A drone's fuselage hangs from its wing. The wing has four feet that stand on a shelf inside the fuselage, and this is the shelf. Datum: x from the centreline, y aft from the nose tip, z up from the fuselage seam; mm.

- It spans between two 6 mm plywood frames whose facing sides are at y 1703 and 2057. It is bonded to them, and they can be slotted.
- The feet stand at z 196, on M5 screws at x ±35, y 1760 and 1932. The nuts must be held from below, out of reach later.
- A gas cylinder's top lies at z 165.
- At z 196 the shell leaves a half width of about 105 at the front frame and 80 at the rear.
- Wing cables rise through it near the centreline, around y 1880.
- Worst load: 1,200 N upward at each pair of screws, safety factor included.
- 10 a year.

The shelf is a short, wide beam, bonded into plywood frames. Plywood glues well to them and is laser-cut without tooling.

With 1,200 N on each pair of screws, the front frame takes about 1,430 N. The worst section lies at the rear edge of the cable window, where 114 N m meet a net width of 128 mm. At 12 mm thick that gives 114,000 / (128 × 12² / 6) = 37 MPa, and I allow 43 MPa, the strength of birch plywood along its face grain. Across the grain it has only about 33 MPa, so the shelf must be cut with its face grain fore and aft. A 10 mm sheet would reach 53 MPa.

The shelf narrows from 184 to 156 mm to stay inside the shell. Two tabs at each end, 30 mm wide, pass through the frames, so the load bears on wood and the glue only keeps it there. The 6.5 mm holes take pronged tee nuts from below. The cables rise through a 40 x 110 mm window, and a smaller one lies behind the rear screws.

The model, in CadQuery:

```python
"""Wing shelf. x and y count as in the fuselage, z from the shelf's underside, which lies at the fuselage's z 184."""

import cadquery as cq

LEFT, RIGHT = 1, -1
SIDES = (LEFT, RIGHT)
SHELF_T = 12
SHELF_HALF_W = (92, 78)  # front and rear: the fuselage hangs from the wing by this shelf
TAB_X, TAB_W = 42, 30
FRAMES = {  # y, t
    "Front main frame": (1700, 6),
    "Rear main frame": (2060, 6)}
WING_BOLTS = [(x, y) for y in (1760, 1932) for x in (35, -35)]
front = "Front main frame"
rear = "Rear main frame"
widths = SHELF_HALF_W
t = SHELF_T
windows = [(0, 1846, 40, 110), (0, 2000, 40, 60)]

a, b = FRAMES[front], FRAMES[rear]
near, far = a[0] + a[1] / 2, b[0] - b[1] / 2
plate = (
    cq.Workplane("XY")
    .polyline([(widths[0], near), (widths[1], far), (-widths[1], far), (-widths[0], near)])
    .close()
    .extrude(t)
)
for frame_y, frame_t in (a, b):
    tabs = (
        cq.Workplane("XY")
        .pushPoints([(side * TAB_X, frame_y) for side in SIDES])
        .rect(TAB_W, frame_t)
        .extrude(t)
    )
    plate = plate.union(tabs)

plate = plate.cut(cq.Workplane("XY").pushPoints(WING_BOLTS).circle(6.5 / 2).extrude(t))
for x, y, wide, long in windows:
    window = cq.Workplane("XY").center(x, y).rect(wide, long).extrude(t).edges("|Z").fillet(12)
    plate = plate.cut(window)

result = plate
```
